- Covers the control panel of a laboratory power supply, so that spilled buffer and 70% ethanol wipes can't reach the switches and displays behind.
- The panel is flat and leans 60° from the bench. It is 172.2 mm wide at its foot and 169.2 mm at its top, 100.5 mm up the slope. A hood's walls stand at least 0.25 mm outside its edges, and its roof hides the top 1.5 mm.
- Six keys are pressed through this part. Each has a pocket 22 x 21 x 0.6 mm deep in the panel, and in it a switch button 6.8 mm across, 0.2 mm below the face, with 0.3 mm travel. The switch takes 1.6 N; the user should need no more than 5 N, in gloves.
- Two red readouts and sixteen lamps must show through.
- Yearly need: 2,000.

Any cut-out for a key or display would be a way in for buffer, so this is a single unbroken sheet. Clear polyester lets the readouts and lamps show, stands up to ethanol and bends many times without cracking. Clear adhesive on its back holds it to the panel and seals its edges; the key pockets are kept free of it, so that the sheet doesn't stick to the buttons.

At 0.125 mm it flexes easily into the pockets. A full press moves it 0.2 + 0.3 = 0.5 mm over the 7.1 mm from pocket edge to button edge, a stretch of 0.5² / (2 x 7.1²) = 0.25%, well within its elastic range. The finger force is still to be measured against the 5 N limit.

The outline is a plain trapezoid, 95.5 mm high, which a steel-rule die cuts cheaply at this volume. Its sides lie 0.3 mm inside the panel's edges, so the hood's walls don't catch and lift them as it slides past. Its top stops just below the hood's roof.

CAD program (FreeCAD, mm):

```python
"""Keypad overlay. One unbroken sheet over keys, readouts and lamps; the print and the adhesive on its back are left off.

Its back lies on the panel's face at z = 0; y runs up the slope, from 3 mm below the panel's foot.
"""

import math
import FreeCAD as App
import Part
from FreeCAD import Vector

DRAFT = 1
SLOPE = 60  # of the panel, from the bench
PLAY = 0.25
WIDTH = 180
COVER_WALL = 3.5
RIM_Z = 45
NOSE_Z = 52
PANEL_DEPTH = 4
FILM_V = (5.5, 101)
OVERLAY_T = 0.125
TAN_DRAFT = math.tan(math.radians(DRAFT))


def on_face(v, depth):
    """x and z of a place on the slope."""
    slope = math.radians(SLOPE)
    x = v * math.cos(slope) + depth * math.sin(slope)
    z = NOSE_Z + v * math.sin(slope) - depth * math.cos(slope)
    return x, z


def cover_side(z, inset=0):
    return WIDTH / 2 - inset - (z - RIM_Z) * TAN_DRAFT


def panel_side(v):
    return cover_side(on_face(v, PANEL_DEPTH)[1], COVER_WALL + PLAY)


def face_outline(low, high, inset=0):
    a, b = panel_side(low) - inset, panel_side(high) - inset
    points = [Vector(-a, low, 0), Vector(a, low, 0), Vector(b, high, 0), Vector(-b, high, 0)]
    return Part.Face(Part.makePolygon(points + points[:1]))


overlay = face_outline(*FILM_V, 0.3).extrude(Vector(0, 0, OVERLAY_T))

result = overlay
Part.show(result)
```
